Every 40 mm pack of rotor sheets leaves the press die with one special sheet on top, and it must lock to the sheet below yet let go of the next pack; 24,000 a year. Centred on the shaft, the sheet below offers four pegs 2.02 mm across and 0.25 mm high at 13.2 mm radius, at 22.5 degrees and every 90 degrees on. The sheet presses onto a 20.02 mm shaft seat, and round it lie eight arc magnets of 16 mm inner radius, 1.2 mm thick at their edges, each spanning 41 degrees and centred on 0, 45, 90 degrees and so on, which it must keep evenly spaced; inertia should be low.

The magnets need a steel path behind them, and the sheet has to come from the same die as its pack, so it is stamped from 0.5 mm M400-50A.

Where a normal sheet would have half-sheared pegs, this one has four plain 2 mm holes. The pegs below press in with 0.02 mm of grip and reach only halfway through. Nothing stands out on top, so the next pack does not hook on.

The core is 32 mm across to match the magnets. Between neighbours there is an arc of 1.12 mm; a rib 1 mm wide and 0.6 mm high fills it and spaces the magnets with about 0.06 mm of play a side, well below their edges.

The bore is 19.98 mm, 0.04 mm tight on the shaft. A 2.5 mm hole under the middle of each pole, where little flux runs, takes out some inertia and still leaves nearly 2 mm of steel to the bore.

CAD program (FreeCAD, mm):

```python
"""Rotor end lamination."""

from math import cos, radians, sin

import FreeCAD as App
import Part
from FreeCAD import Vector

SHEET_T = 0.5
INTERLOCK_D = 2
POLES, CORE_D, CORE_BORE, CORE_RIB_W, CORE_RIB_H = 8, 32, 19.98, 1, 0.6
CORE_HOLE_D, CORE_HOLE_R = 2.5, 13.2

Z = Vector(0, 0, 1)


def polar(r, angle):
    return r * cos(radians(angle)), r * sin(radians(angle))


def rotor_outline():
    """A disc with a rib between each pair of magnets."""
    disc = Part.makeCylinder(CORE_D / 2, SHEET_T)
    rib = Part.makeBox(2 * CORE_RIB_H, CORE_RIB_W, SHEET_T,
                       Vector(CORE_D / 2 - CORE_RIB_H, -CORE_RIB_W / 2, 0))
    # only the outer corners stand clear of the disc
    corners = [e for e in rib.Edges
               if e.BoundBox.ZLength > SHEET_T / 2 and e.CenterOfMass.x > CORE_D / 2]
    rib = rib.makeFillet(0.25, corners)
    ribs = [rib.rotated(Vector(), Z, 360 / POLES * k) for k in range(POLES)]
    outline = disc.multiFuse(ribs).removeSplitter()
    return outline.rotated(Vector(), Z, 180 / POLES)


CORE_HOLES = [polar(CORE_HOLE_R, 360 / POLES * k) for k in range(POLES)]
ROTOR_INTERLOCKS = [polar(CORE_HOLE_R, 180 / POLES + 90 * k) for k in range(4)]


def hole(d, x=0, y=0):
    return Part.makeCylinder(d / 2, SHEET_T + 2, Vector(x, y, -1))


def rotor_sheet():
    sheet = rotor_outline().cut(hole(CORE_BORE))
    # a hole under each pole, where little flux runs, lowers the inertia
    return sheet.cut([hole(CORE_HOLE_D, x, y) for x, y in CORE_HOLES])


plain = rotor_sheet()
places = ROTOR_INTERLOCKS

result = plain.cut([hole(INTERLOCK_D, x, y) for x, y in places])
Part.show(result)
```
